Two fire hoses feed one pipe at the back of our robot. This part joins them. Take the point where the three axes meet as the datum; all of them lie in one level plane.

- **Pipe side:** the end face is at 93. It screws into a 108 × 2 socket with 20 mm of thread, 24 deep, and presses on a seal ring of 98 to 104 mm diameter.
- **Hose sides:** two axes, each splayed 30° from straight back, with end faces at 141. A collar with an 88 × 2 thread screws on to each. It reaches back to 110 and has a bore of 95 there. The end face presses on a seal of 76 to 80 mm diameter.
- **Hose joints:** each swivels about a ball centre at 215.

It carries 80 L/s at up to 13 bar. Allow for both hoses pulling sideways at the ball centres with 3,400 N in all. It hangs outside, in dirty water and knocks. Yearly need: 200.

A smooth fork with a hollow inside is a casting. At 200 a year a sand mould with one core is enough, and A356 fills it well and stays light. Powder coating protects the outside.

The stem is 113 mm outside with a bore of 94; the branches taper to 94 outside and 72 inside. Walls are 9.5 to 11 mm thick. The stem's closed end is round, so the two streams join without a flat wall in their way.

Only the three ends are machined. The stem is turned down over 27 mm and threaded over 24; the branches over 24 and 21. The end faces are cut in the same setting, since they carry the seals.

The stem's thread is the weakest place. The side pull bends it with 3,400 × 252 / 40,600 = 21 MPa, which is low for this alloy.

One spot is tight: behind each branch's thread the cast skin has only 0.5 mm a side inside the collar, so a thick casting needs dressing there.

CAD program (FreeCAD, mm):

```python
"""Manifold."""

import math
import FreeCAD as App
import Part
from FreeCAD import Vector


def sin(degrees):
    return math.sin(math.radians(degrees))


def cos(degrees):
    return math.cos(math.radians(degrees))


PIPE_FROM = 128
SOCKET_Y, SOCKET_DEPTH = PIPE_FROM - 34, 24
FORK_Y, SPLAY, BRANCH_L, BRANCH_D, BRANCH_BORE, STEM_D, STEM_BORE = 25, 30, 141, 94, 72, 113, 94
STEM_L = SOCKET_Y + SOCKET_DEPTH - FORK_Y
STEM_THREAD, BRANCH_THREAD, NIPPLE_L, BRANCH_NIPPLE_L = 108, 88, 27, 24


def branch(s):
    """The manifold's left or right branch: z runs out along it."""
    x_dir = Vector(s * cos(SPLAY), sin(SPLAY), 0)
    z_dir = Vector(s * sin(SPLAY), -cos(SPLAY), 0)
    return App.Placement(Vector(0, 0, 0), App.Rotation(x_dir, z_dir.cross(x_dir), z_dir, "ZXY"))


STEM_PLANE = App.Placement(Vector(0, 0, 0), App.Rotation(Vector(-1, 0, 0), Vector(0, 0, 1), Vector(0, 1, 0), "ZXY"))


def outline(points):
    """The closed outline through points given as (radius, z)."""
    spots = [Vector(r, 0, z) for r, z in points]
    return Part.makePolygon(spots + [spots[0]])


def turned(wire, plane):
    """Revolves a section about the plane's z."""
    solid = Part.Face(wire).revolve(Vector(0, 0, 0), Vector(0, 0, 1), 360)
    return solid.transformed(plane.toMatrix())


def fork(stem_d, branch_d, beyond=0):
    """The manifold's outside or its bore: a round-ended stem, and two branches that taper out of it."""
    r = stem_d / 2
    size = r - 1
    start, end = Vector(1, 0, -r), Vector(r, 0, -1)
    middle = Vector(1 + size * sin(45), 0, -1 - size * cos(45))
    sides = Part.makePolygon([end, Vector(r, 0, STEM_L + beyond), Vector(0, 0, STEM_L + beyond), Vector(0, 0, -r), start])
    body = turned(Part.Wire([Part.Arc(start, middle, end).toShape()] + sides.Edges), STEM_PLANE)
    for s in (-1, 1):
        section = outline([
            (0, 0),
            (r - 2, 0),
            (branch_d / 2, BRANCH_L - 55),
            (branch_d / 2, BRANCH_L + beyond),
            (0, BRANCH_L + beyond),
        ])
        body = body.fuse(turned(section, branch(s))).removeSplitter()
    return body


def nipple(d, end, plane, length=NIPPLE_L):
    """The ring to cut away to turn a cast pipe's end down to its thread."""
    r = d / 2
    return turned(outline([(r - 1.5, end), (r, end - 1.5), (r, end - length), (r + 7, end - length), (r + 7, end)]), plane)


manifold = fork(STEM_D, BRANCH_D)
manifold = manifold.cut(fork(STEM_BORE, BRANCH_BORE, 1))
manifold = manifold.cut(nipple(STEM_THREAD, STEM_L, STEM_PLANE))
for s in (-1, 1):
    manifold = manifold.cut(nipple(BRANCH_THREAD, BRANCH_L, branch(s), BRANCH_NIPPLE_L))

result = manifold.removeSplitter()
Part.show(result)
```
